Side wall of the drive frame in a prosthetic forearm. Places are x/z in mm from the elbow axis; y is 0 at mid-width.
- Inner face at y -24. Flanged bearings, flange inside, up to 5 mm wide: outside 11 at 90.1/8.6; 9 at 87.2/-5.1 and 95/-21.5; 13 at 71.1/-2.8; 16 at 62/-22.4.
- Hinge arm at y -34.7: 4 mm dowels 40.5/-8.6, 58/-2; M3 47.5/-7.5, 55.5/-8.3. It brings 27 N m.
- Motor mount: M3 107.6/-2.5, 107.6/9.5; 3 mm dowel 107.6/3.5.
- Roller bracket: M3 34.8/-30.3; 3 mm dowels 28/-31.5, 41.6/-29.1.
- Battery cradle: M3 119/-12, 119/-23.
- Actuator, 10 mm, through 76.8/8.5; M2 69.3/8.5, 82.5/3.7. Damper: M2 84.5/-21.5, 105.5/-21.5.
- Cable tube, 7 mm: 110.5/-11.
- The forearm shell rests at z 15.5, x 86 to 114. A cover peg enters there at x 70, y -26.
- 150 yearly.

The plate keeps five shafts in line and takes half the elbow's load, so it is one piece of 7075-T6, milled in two set-ups, drilled for the cover peg in a third, and anodised with the reamed holes plugged, since the coat would narrow them by about 0.01 mm and double the press on the bearings. The bearing seats are reamed straight through, and the flanges stop on the inner face. A wall of 4 mm supports each bearing over its whole width behind the flange.

Toward the elbow a pad rises to the hinge arm's plane and makes the plate 10.7 mm thick. The dowels lie 18.7 mm apart, so 27 N m puts 1.44 kN on each. With 9.5 mm of dowel in the pad that is 38 MPa on average. But the arm, 2.5 mm thick, pushes 1.25 mm outside the pad and tips the dowel, which makes it 4.8 times as much at the mouth: 182 MPa. The aluminium yields at about 500 and bears that. The weak spot is below the dowel at x 40.5, where the pad is only 1.4 mm thick: it is sheared there with up to 260 MPa, and yields at about 290. The arm's screws only clamp.

Dowels also place the motor mount and the roller bracket. The M3 screws into the neighbours are countersunk, so their heads stay clear of what lies outside. The top edge is straight at z 15.5, where the shell rests. An 8 mm window lies near the hinge.

The part in CadQuery (millimetres):

```python
"""Inner plate."""

import math
import cadquery as cq

PRESS = 0.02
COVER_PEG = (70, -26)
PLATE_IN = 24
PLATE_OUT = 28
ARM_IN = 34.7
PLATE_TOP = 15.5
PLATE = [(24.5, -34.5), (108, -34), (125, -28), (125, 4), (114, PLATE_TOP), (67.5, PLATE_TOP), (50, 2), (37, -7), (24.5, -29)]
PAD, ARM_SCREWS, ARM_PINS, ARM_PIN = [(37, -12), (62, -12), (62, 2), (50, 2), (37, -7)], [(47.5, -7.5), (55.5, -8.3)], [(40.5, -8.6), (58, -2)], 4
PLATE_WINDOW = (46, -19, 8)
LEAD_TUBE = (110.5, -11, 7.1)
FRAME_PIN = 3
PINION = 12
STAGES = [(0.5, 44, 78), (0.6, 42, -8), (0.8, 42, 65)]  # module, teeth of the wheel, direction from wheel to pinion
CAM_AXIS, SPRING_AXIS, SHIFTER_AXIS = cq.Vector(62, -22.4), cq.Vector(95, -21.5), cq.Vector(76.8, 8.5)
TRACTION_R = 10
MOUNT_FROM = 3
MOUNT_THICK = 9
MOUNT_SCREWS, CRADLE_SCREWS = (-2.5, 9.5), [(119, -12), (119, -23)]
SHIFTER_D = 10
UNIT_EARS = [(7.5, (180, -40)), (10.5, (180, 0))]
ROLLER_AT = (37.2, -65)
BRACKET_TILT = 10
BRACKET_PINS = (12.5, 26.3)
BRACKET_SCREW = 19.4
BEARINGS = {"F684": 9, "F686": 13, "F688": 16, "F694": 11}  # outside


def polar(length, degrees):
    """A step in the side plane, turned from +x toward +z."""
    angle = math.radians(degrees)
    return cq.Vector(length * math.cos(angle), length * math.sin(angle))


def side(y):
    """The side plane at y, for sketches in x and z; an extrusion runs toward -y."""
    return cq.Workplane("XZ", origin=(0, y, 0))


CENTRES = [module * (PINION + count) / 2 for module, count, _ in STAGES]
ROLLER_AXIS = polar(*ROLLER_AT)
SECOND_AXIS = CAM_AXIS + polar(CENTRES[2], STAGES[2][2])
FIRST_AXIS = SECOND_AXIS + polar(CENTRES[1], STAGES[1][2])
TRACTION_AXIS = FIRST_AXIS + polar(CENTRES[0], STAGES[0][2])
DISC_FACE = TRACTION_AXIS.x + TRACTION_R
MOUNT_BACK = DISC_FACE + MOUNT_FROM
SHAFTS = [(TRACTION_AXIS, "F694"), (FIRST_AXIS, "F684"), (SPRING_AXIS, "F684"), (SECOND_AXIS, "F686"), (CAM_AXIS, "F688")]  # inner bearing
FRAME_SCREWS = [*(cq.Vector(MOUNT_BACK + MOUNT_THICK / 2, z) for z in MOUNT_SCREWS), ROLLER_AXIS + polar(BRACKET_SCREW, BRACKET_TILT)]
FRAME_PINS = [(FRAME_SCREWS[0] + FRAME_SCREWS[1]) * 0.5, *(ROLLER_AXIS + polar(x, BRACKET_TILT) for x in BRACKET_PINS)]
UNIT_SCREWS = [axis + polar(reach, angle) for axis, (reach, angles) in zip((SHIFTER_AXIS, SPRING_AXIS), UNIT_EARS) for angle in angles]

plate = (
    side(-PLATE_IN)
    .polyline(PLATE)
    .close()
    .extrude(PLATE_OUT - PLATE_IN)
    .edges("|Y")
    .filter(lambda e: e.Center().z < -15 or e.Center().x > 60)
    .fillet(2)
)
plate = plate.union(side(-PLATE_IN).polyline(PAD).close().extrude(ARM_IN - PLATE_IN))

# bearing seats, with a lead-in from the inside
for axis, name in SHAFTS:
    outside = BEARINGS[name]
    plate = (
        plate.copyWorkplane(cq.Workplane("ZX", origin=(0, -PLATE_IN, 0)))
        .pushPoints([(axis.y, axis.x)])
        .cskHole(outside - PRESS / 2, outside + 0.8, 90)
    )

# countersunk screws
plate = (
    plate.copyWorkplane(side(-PLATE_OUT))
    .pushPoints([*FRAME_SCREWS, *(cq.Vector(x, z) for x, z in CRADLE_SCREWS)])
    .cskHole(3.4, 6.8, 90)
)

# windows, frame pins, shifter and its unit screws; threads are plain, at their major diameter
for points, d in (
    ([PLATE_WINDOW[:2]], PLATE_WINDOW[2]),
    ([LEAD_TUBE[:2]], LEAD_TUBE[2]),
    (FRAME_PINS, FRAME_PIN + PRESS),
    ([SHIFTER_AXIS], SHIFTER_D + 0.1),
    (UNIT_SCREWS, 2),
):
    plate = plate.copyWorkplane(side(-PLATE_OUT)).pushPoints(points).hole(d)

# arm screws and pins, through the pad
plate = plate.copyWorkplane(side(-ARM_IN)).pushPoints(ARM_SCREWS).hole(3)
plate = plate.copyWorkplane(side(-ARM_IN)).pushPoints(ARM_PINS).hole(ARM_PIN - PRESS)

# cover peg
plate = (
    plate.copyWorkplane(cq.Workplane("XY", origin=(0, 0, PLATE_TOP)))
    .pushPoints([COVER_PEG])
    .hole(2.4, 3.1)
)

result = plate
```
